- The left wall of a stand's hollow column; a carriage reaches out past its front edge.
- Datum: column middle x = 0, front panel's face y = 0 (its sides end at y 13), floor z = 0. Inner face at x −153.
- Joins a foot plate (top at z 25), a head plate (z 1885 to 1895) and a cross wall (y 76 to 86). A cap closes the top at z 2044.
- The carriage fills y up to 37.5 and is 240 high; its middle travels z 474 to 1686. Leave fingers 25 mm beyond it.
- From behind come a counterweight 270 wide and an electrics tray 306 wide, z 250 to 1250, with M4 points at y 243, z 300, 750 and 1200.
- Rear covers lie on y 339, with M4 screws at x −130 between z 112 and 2015.
- Hose clamp: M4 at y 110, z 1052 and 1138.
- At the foot a cable plug 96 × 66 mm must pass, about y 268.
- 200 a year, indoors.

Four-millimetre S235 takes M4 threads directly and welds well to the plates it joins. The wall is laser-cut, bent once, tapped, and coated after welding.

The bend makes a 36 mm lip at the back, which stiffens the edge and takes the cover screws. With a lip on both walls the opening would be 242 mm, too narrow for the 270 mm counterweight, so the lip is cut away from z 230 to 1270.

In front, the edge stands at y 40 where the carriage passes, 2.5 mm clear of it. Above z 1831 and below z 329 it comes forward to y 15 and shuts the slot. Those heights lie exactly 25 mm beyond the carriage's ends.

A notch at the foot, 100 wide and 72 high, lets the plug through with 4 and 6 mm to spare.

CAD program (CadQuery, mm):

```python
"""Left side."""

import cadquery as cq

HUB_LOW = 480
HUB_HIGH = 1680
OVERRUN = 6
BASE_T = 15
FOOT_T = 10
FOOT_TOP = BASE_T + FOOT_T
COLUMN_X, COLUMN_TOP = 157, 2045
SIDE_T, SIDE_FRONT, COLUMN_BACK, LIP = 4, 40, 339, 36
INSIDE_X = COLUMN_X - SIDE_T
FINGER_GAP = 25                                 # least gap against crushing to ISO 13854
LIP_GAP = (230, 1270)                           # lips cut away for weight and tray
COVER_T = 1.2
PANEL_RETURN = 13
CLAMP_Y = 110
CLAMP_Z = 1095
PLUG_PASS, PLUG_PASS_Y = (100, 72), 268         # lets a 75 kV plug through a side wall
SMALL_CLAMP = (62, 42, 43)
TRAY_Y = 260
CARRIAGE_Z = 120
LOWEST, HIGHEST = HUB_LOW - OVERRUN, HUB_HIGH + OVERRUN
CLEAR = {3: 3.4, 4: 4.5, 5: 5.5, 6: 6.6, 8: 9, 10: 11, 12: 13.5}        # ISO 273 medium


def block(xs, ys, zs):
    size = (xs[1] - xs[0], ys[1] - ys[0], zs[1] - zs[0])
    return cq.Workplane("XY", origin=(xs[0], ys[0], zs[0])).box(*size, centered=False)


LIP_X = -(COLUMN_X - LIP + 9)
CAP_HOLES = [(LIP_X, z) for z in (1945, 2015)]
REAR_HOLES = [(LIP_X, z) for z in (150, 210, 1300, 1590, 1895)]
APRON_HOLES = [(LIP_X, 112)]
TRAY_HOLES = [(TRAY_Y - 17, z) for z in (300, 750, 1200)]
CLAMP_HOLES = [(CLAMP_Y, CLAMP_Z - SMALL_CLAMP[2]), (CLAMP_Y, CLAMP_Z + SMALL_CLAMP[2])]


def make_left_side():
    top = COLUMN_TOP - COVER_T
    wall_x = (-COLUMN_X, -INSIDE_X)

    # bent sheet: side wall and rear lip
    part = (
        cq.Workplane("XY", origin=(0, 0, FOOT_TOP))
        .polyline([
            (-COLUMN_X, SIDE_FRONT),
            (-INSIDE_X, SIDE_FRONT),
            (-INSIDE_X, COLUMN_BACK - SIDE_T),
            (-COLUMN_X + LIP, COLUMN_BACK - SIDE_T),
            (-COLUMN_X + LIP, COLUMN_BACK),
            (-COLUMN_X, COLUMN_BACK),
        ])
        .close()
        .extrude(top - FOOT_TOP)
    )
    inside_bend = (-INSIDE_X, COLUMN_BACK - SIDE_T, (FOOT_TOP + top) / 2)
    part = part.edges("|Z and <X and >Y").fillet(2 * SIDE_T)
    part = part.edges(cq.selectors.NearestToPointSelector(inside_bend)).fillet(SIDE_T)

    # the carriage's slot is shut beyond its travel
    for zs in ((FOOT_TOP, LOWEST - CARRIAGE_Z - FINGER_GAP), (HIGHEST + CARRIAGE_Z + FINGER_GAP, top)):
        part = part.union(block(wall_x, (PANEL_RETURN + 2, SIDE_FRONT), zs))

    for zs in (LIP_GAP, (COLUMN_TOP - 8, COLUMN_TOP)):
        part = part.cut(block((-COLUMN_X, 0), (COLUMN_BACK - 2.5 * SIDE_T, COLUMN_BACK), zs))

    # holes in the lip
    rear = cq.Workplane("XZ", origin=(0, COLUMN_BACK, 0))
    part = part.cut(rear.pushPoints(CAP_HOLES + REAR_HOLES + APRON_HOLES).circle(4 / 2).extrude(SIDE_T))

    # holes in the wall
    wall = cq.Workplane("YZ", origin=(-COLUMN_X, 0, 0))
    part = part.cut(wall.pushPoints(TRAY_HOLES).circle(CLEAR[4] / 2).extrude(SIDE_T))
    part = part.cut(wall.pushPoints(CLAMP_HOLES).circle(4 / 2).extrude(SIDE_T))

    plug_height = FOOT_TOP + PLUG_PASS[1]
    plug_pass = (
        wall.center(PLUG_PASS_Y, plug_height / 2)
        .rect(PLUG_PASS[0], plug_height)
        .extrude(SIDE_T)
        .edges("|X")
        .fillet(15)
    )
    return part.cut(plug_pass)


result = make_left_side()
```
